When a satellite's solar wing is folded for launch, a gap of 3.0 mm remains between its inner face and the body. This part, fixed to the wing, fills that gap at two places on the wing's centre line. Near the tip it rests on a bronze seat, 18 mm wide and narrowing to 10, and a doubled 0.8 mm cord passes through it, 7 mm from its middle toward the hinges, in line with a 5.5 mm hole in the wing. Halfway along, it is only a stop. The wing has two M2.5 threads, 36 mm apart across the centre line, for button-head screws 1.4 mm high. Solar cells leave a lane 50 mm wide. Cord and launch together press with 300 N. Sixteen are needed a year.

The screw heads must not touch the body, so the part has two levels. Its base is 48 x 26 mm and 1.5 mm thick; with heads of 1.4 mm that makes 2.9, just under the 3.0 mm gap. Only a T-shaped ridge has the full 3.0 mm.

The stem of the T is 10 mm wide and 24 long. It lies along the bronze seat and touches it over about 200 mm², so 300 N gives 1.5 MPa. The bar across the end is 5 mm wide and runs the whole 48 mm. The cord's hole, 5.5 mm like the wing's, goes through the stem and leaves 2.25 mm on each side. Two scallops of 6 mm radius are cut from the base.

One shape serves both places; at the halfway stop the hole stays empty. It is milled from 6061-T6 on a carrier, which the second set-up faces off, and anodised.

The model, in CadQuery:

```python
"""Cleat. The outer one is the stowed wing's seat, and the hold-down line passes through it. The inner one is a stop over the truss."""

import cadquery as cq

HINGE_OUT = 3.5
WING_IN = -0.5  # the face that is stowed inward, from the hinge line
CLEAT_AT = (150, 323)
CLEAT, CLEAT_RIDGE, CLEAT_BAR, CLEAT_PITCH = (48, 26, 1.5), (10, 24), 5, 36
CLEAT_H = HINGE_OUT + WING_IN
LINE_AT = 316
LINE_HOLE = 5.5
CLEARANCE = {2: 2.4, 2.5: 2.9, 3: 3.4, 4: 4.5}
LOW = (True, True, False)

notches = (
    cq.Workplane("XY")
    .pushPoints([(s * CLEAT[1] / 2, -CLEAT[1] / 2) for s in (1, -1)])
    .circle(6)
    .extrude(CLEAT[2])
)
plate = cq.Workplane("XY").box(*CLEAT, centered=LOW).edges("|Z").fillet(2).cut(notches)

bar_y = (CLEAT[1] - CLEAT_BAR) / 2
bar = (
    cq.Workplane("XY", origin=(0, bar_y, 0))
    .box(CLEAT[0], CLEAT_BAR, CLEAT_H, centered=LOW)
    .edges("|Z")
    .fillet(2)
)

# the inner corners, where the ridge meets the bar
corner_x, corner_y = CLEAT_RIDGE[0] / 2, bar_y - CLEAT_BAR / 2
corners = cq.selectors.BoxSelector(
    (-corner_x - 0.5, corner_y - 0.5, 0), (corner_x + 0.5, corner_y + 0.5, CLEAT_H)
)
ridge = (
    cq.Workplane("XY")
    .box(*CLEAT_RIDGE, CLEAT_H, centered=LOW)
    .edges("|Z")
    .fillet(3)
    .union(bar)
    .edges("|Z")
    .edges(corners)
    .fillet(2.6)
)

cleat = (
    plate.union(ridge)
    .faces(">Z")
    .workplane(origin=(0, 0, 0))
    .pushPoints([(s * CLEAT_PITCH / 2, 0) for s in (1, -1)])
    .hole(CLEARANCE[2.5])
    .faces(">Z")
    .workplane(origin=(0, 0, 0))
    .pushPoints([(0, LINE_AT - CLEAT_AT[1])])
    .hole(LINE_HOLE)
)

result = cleat
```
